Once a year a lab recalibrates its pipette with a pin, through a port in the handle's back. For the rest of the year this part shuts the port.

- Datum: the centre of the port's counterbore, on its floor.
- The counterbore is 7.6 mm across and 0.8 mm deep.
- A 5.5 mm hole runs on through the wall. The wall's inner face is round, so the hole is 0.9 mm long at its top and bottom and 1.2 mm long at its sides.
- A fixed tube stands 4.3 mm behind the datum.
- Come out and go back by hand, without damage to the handle.
- Keep out 70% ethanol when the handle is wiped.
- Don't stand above the counterbore's full depth at the middle, as the palm lies there.
- 20,000 a year.

The plug must squeeze through a hole, fill it, and come out again each year. A soft TPE moulding does that, and its bead can be stripped out of a plain mould.

The shank is 5.5 mm across, the same as the hole; its seal against ethanol is to be tested. Behind the handle's wall a bead of 6.1 mm catches 0.3 mm all round. Its front tapers to 5.2 mm over 1 mm, to lead in. Its back slopes at 45°, so that it comes out when the cap's edge is prised up.

The shank is 1.27 mm long, just over the 1.2 mm of wall at the hole's sides, where a shorter one would keep the bead from opening out. A core of about 3.3 mm leaves 1.1 mm of wall, which can fold inward as the bead passes.

The 7.4 mm cap lies in the counterbore and is 0.8 mm high at its middle, level with the handle. The inner end stops 2.6 mm deep, clear of the tube.

CAD program (CadQuery, mm):

```python
"""Port plug. Shuts the calibration port; its bead snaps behind the handle's wall"""

from math import radians, tan
import cadquery as cq

DRAFT = 0.6
bead = 0.3
handle_z = 149
handle_r = 13.2
handle_wall = 1.5
port_z = 165.6
port_d = 5.5
port_cap_d = 7.4
port_cap_t = 0.8


def lean(height):
    """What the draft adds to a diameter over this height."""
    return 2 * height * tan(radians(DRAFT))


def revolved(*corners):
    """Revolves an outline of (diameter, height) corners about Z."""
    outline = cq.Workplane("XZ").polyline([(d / 2, z) for d, z in corners]).close()
    return outline.revolve(360, (0, 0, 0), (0, 1, 0))


def bore_r(z):
    return handle_r - handle_wall - lean(z - handle_z) / 2


wall = bore_r(port_z) - 0.4 - handle_r + port_cap_t
plug = revolved(
    (0, port_cap_t), (0, -0.3), (port_d - 2.3, -0.3), (port_d - 2.1, wall - 1.3), (port_d - 0.3, wall - 1.3),
    (port_d + 2 * bead, wall - 0.3), (port_d, wall),
    (port_d, 0), (port_cap_d, 0), (port_cap_d, 0.5), (port_d - 1, port_cap_t),
)

result = plug
```
